Upright post between two trays of a small rolling cart that stands in bathrooms and kitchens. It is in plain view.

- Datum: the stop in the lower tray's socket. The stop in the upper tray is 247 mm above it.
- Each socket is 26 mm deep and grips between three ribs on a 12.9 mm circle. The ribs need 0.1 mm of interference on the diameter. The bore between them is 13.4 mm or more, with a 14.2 mm mouth.
- Load: 32 N along the post, and 310 N mm of bending at each end when the cart is pulled.
- The buyer pushes it in by hand and can pull it out again.
- Mass: 50 g at most.
- It must not rust in damp air, cut ends included.
- Eight go into each cart: 1,600,000 a year.

The ribs ask for 13 mm outside, and the stops for a length of 247 mm. What remains open is the wall and the metal.

A 1 mm wall would weigh 74 g, over the limit. With 0.5 mm the tube weighs 38 g. Its section modulus is 59 mm³, so 310 N mm gives 5 MPa, and the 32 N along it is spread over 20 mm² of steel.

I choose welded stainless steel 304, bought sized and polished. Plated steel would need its bore and cut ends coated as well. Stainless can be sawn in bundles and needs no coating afterwards, which matters at 1.6 million a year. Both ends must still be deburred, inside and out: a sawn edge on a 0.5 mm wall can cut the buyer's hand and shave the ribs. The ends are square and plain, with no holes or forming, because the ribs grip a smooth tube.

The model, in CadQuery:

```python
"""Tube. A plain length of 13 mm stock tube."""

import cadquery as cq

TRAY_H = 54.5
COLUMN_DROP = 1.5
SOCKET_DEPTH = 26
TUBE_D, TIER = 13, 248
TUBE_WALL = 0.5
COLUMN_H = TRAY_H - COLUMN_DROP
WEB = COLUMN_H - 2 * SOCKET_DEPTH
TUBE_L = TIER - WEB

tube = (
    cq.Workplane("XY")
    .circle(TUBE_D / 2)
    .circle(TUBE_D / 2 - TUBE_WALL)
    .extrude(TUBE_L)
)

result = tube
```
